In a fan-cooled rectifier, three heat sinks on the 48 V side reach between mains parts on the facing board. An insulating barrier has to part the two.

- Sinks: in one line, each 58 mm long and 34 mm wide. From the rear end of the first, they cover 0 to 58, 62 to 120 and 134 to 192 mm.
- Their fins run lengthwise and fill the top 30.6 mm. Air must pass along them.
- Mains chokes, 52 mm in diameter, stand beside one long side at 67, 129 and 191 mm. They come within 4 mm of the fins and reach 12.6 mm below the sink tops.
- A mains fuse lies 5 mm above the tops. The other long side faces only earthed parts.
- Mains to output: 6 mm through air, or 0.4 mm of solid insulation.
- A transformer begins 4.2 mm beyond the front end.
- Sinks reach an estimated 105 °C.
- 10,000 a year.

The chokes come within 4 mm and the fuse within 5 mm, where air alone would need 6 mm. Solid insulation must therefore close both gaps. Polyester film 0.4 mm thick meets the stated minimum, stands the 105 °C and takes little of the 4 mm.

The barrier is an L, die-cut flat and folded once. Its top is as wide as the sinks and lies on them. One skirt hangs on the chokes' side; the other side faces only earthed parts and needs none. The skirt reaches 32 mm down, past the lowest fin at 30.6 mm, and stands 0.4 mm off the fin tips. Both ends stay open, so air still runs along the fins.

One 200 mm piece spans all three sinks and the gaps between them. It overhangs the 192 mm row by 4 mm at each end. At the front choke, the shortest way round the film's end is then about 3.6 + 0.4 + 4.0 = 8.0 mm; cut flush, it would be 4 mm. Glue that stands the 105 °C holds the top to all three sinks: a loose film could slide 4 mm back and lose that overhang.

CAD program (OpenSCAD, mm):

```openscad
// Sink barrier. It lies on the output's three heat sinks, and parts them from the mains side's chokes and board.
// x runs forward from the middle of the row, 96 mm ahead of the first sink's rear end; y = 0 is the sinks' middle, with the chokes toward +y; z = 0 is the sink tops.

$fn = 96;

LINER_T = 0.4;
SINK_W = 34;

// Sink barrier
length = 200;
top = SINK_W;
skirt = 32;

function arc(centre, r, from, to, steps = $fn / 4) =
    [for (i = [0 : steps])
        let (a = from + (to - from) * i / steps)
        centre + r * [cos(a), sin(a)]];

// The section of a sheet whose middle runs from start to corner and down to end, bent at an inside radius of one thickness.
module folded(start, corner, end, t) {
    centre = corner - 1.5 * t * [1, 1];
    polygon(concat(
        [start + [0, t / 2]],
        arc(centre, 2 * t, 90, 0),
        [end + [t / 2, 0], end - [t / 2, 0]],
        arc(centre, t, 0, 90),
        [start - [0, t / 2]]
    ));
}

module barrier(length, top, skirt) {
    skin = LINER_T / 2;
    side = SINK_W / 2 + 1.5 * LINER_T;
    rotate([90, 0, 90])
        linear_extrude(height = length, center = true)
            folded([SINK_W / 2 - top, skin], [side, skin], [side, -skirt], LINER_T);
}

barrier(length, top, skirt);
```
